The lid of an outdoor grill swings on two hinges. This is the fixed half, 60,000 a year.
- It sits on an upright pad on the grill's brittle plastic body, held by two M4 screws on a vertical line, 12 mm apart.
- The hinge pin, 4 mm, lies level, 24.5 mm above the upper screw and 8 mm out from the pad.
- The moving half is 14 mm wide and turns on the same pin. With the lid open its heel must find a stop 6.5 mm from the pin's axis toward the pad, from 15.5 mm below the axis upward.
- A push on the open lid gives 3.6 Nm on each hinge.
- The body ends 7.5 mm below the axis. Above that, the lid's rim sweeps round the pin at 8 mm radius, from the body's side to straight above.
- The lid comes off only when the pin is drawn.
- Heat, fat and rain.

A channel of stainless 304 sheet does it in one progressive die: a base for the screws and two cheeks for the pin.

The sheet is 1.5 mm thick, so the base's front face lies 6.5 mm from the pin and is itself the stop. It runs up 35 mm, to the body's edge, which gives the heel 8 mm to lie on. The push makes 3.6 Nm / 15.5 mm = 230 N at the pin, 115 N in each cheek, or 19 MPa of bearing pressure.

The channel is 19.4 mm wide, leaving 1.2 mm each side of the moving half. The cheeks end in closed eyes with 4.2 mm holes, so the lid can't jump out. The eyes reach 5.5 mm above the axis, inside the 8 mm sweep of the lid's rim.

Bends have an inside radius of one thickness.

The part in CadQuery (millimetres):

```python
"""Tub leaf, the hinge's fixed half, drawn lying on its back: x runs up the pad from the leaf's lower end, z out from the pad."""

import cadquery as cq

WORK_HEIGHT = 770
M4_CLEAR = 4.5
PLATE_T = 3.5
RIM_H = 16
PLATE_Z = WORK_HEIGHT - RIM_H
LID_GAP = 1  # from the grill plate's edge up to the shut lid's rim, at the hinges, so that the lid comes to rest at the front
LID_Z = PLATE_Z + PLATE_T + LID_GAP
PIVOT_X = 202
PIVOT_Z = 1
HINGE_HOLE = 4.2
HINGE_EYE = 5.5
TUB_LEAF_T, TUB_LEAF_W, TUB_LEAF_X, TUB_LEAF_Z, TUB_LEAF_L, LEAF_SCREWS = 1.5, 19.4, 194, 717, 35, (6, 18)


def rounded(corners, width):
    """A block across y, its outline a polygon of (x, z) or (x, z, radius)."""
    block = (
        cq.Workplane("XZ", origin=(0, width / 2, 0))
        .polyline([c[:2] for c in corners])
        .close()
        .extrude(width)
    )
    for x, z, radius in (c for c in corners if len(c) == 3):
        block = block.edges("|Y").edges(cq.selectors.NearestToPointSelector((x, 0, z))).fillet(radius)
    return block


def channel(profile, width, t, r, holes):
    """A U of sheet, its base on z = 0 and along x; profile is the outline of its cheeks in x and z."""
    outside = (
        cq.Workplane("XY")
        .box(200, width, 200, centered=(True, True, False))
        .edges("|X and <Z")
        .fillet(r + t)
    )
    inside = (
        cq.Workplane("XY")
        .box(200, width - 2 * t, 200, centered=(True, True, False))
        .edges("|X and <Z")
        .fillet(r)
        .translate((0, 0, t))
    )
    u = rounded(profile, width).intersect(outside.cut(inside))
    for x, d in holes:
        u = u.cut(cq.Workplane("XY").center(x, 0).circle(d / 2).extrude(t))
    return u


TUB_PIVOT = (LID_Z + PIVOT_Z - TUB_LEAF_Z, PIVOT_X - TUB_LEAF_X)  # along the leaf, and out from its back


def tub_leaf_profile():
    """The cheeks end in closed eyes; the lid comes off when the two pins are drawn."""
    (x, z), clear = TUB_PIVOT, 2 * TUB_LEAF_T + 0.4
    return [(0, 0), (TUB_LEAF_L, 0), (TUB_LEAF_L, clear), (x + HINGE_EYE, clear, 5), (x + HINGE_EYE, z + HINGE_EYE, 5), (TUB_LEAF_L, z + HINGE_EYE, 10), (0, 7, 3)]


def make_tub_leaf():
    leaf = channel(tub_leaf_profile(), TUB_LEAF_W, TUB_LEAF_T, TUB_LEAF_T, [(x, M4_CLEAR) for x in LEAF_SCREWS])
    pin = (
        cq.Workplane("XZ", origin=(0, TUB_LEAF_W / 2, 0))
        .center(*TUB_PIVOT)
        .circle(HINGE_HOLE / 2)
        .extrude(TUB_LEAF_W)
    )
    return leaf.cut(pin)


result = make_tub_leaf()
```
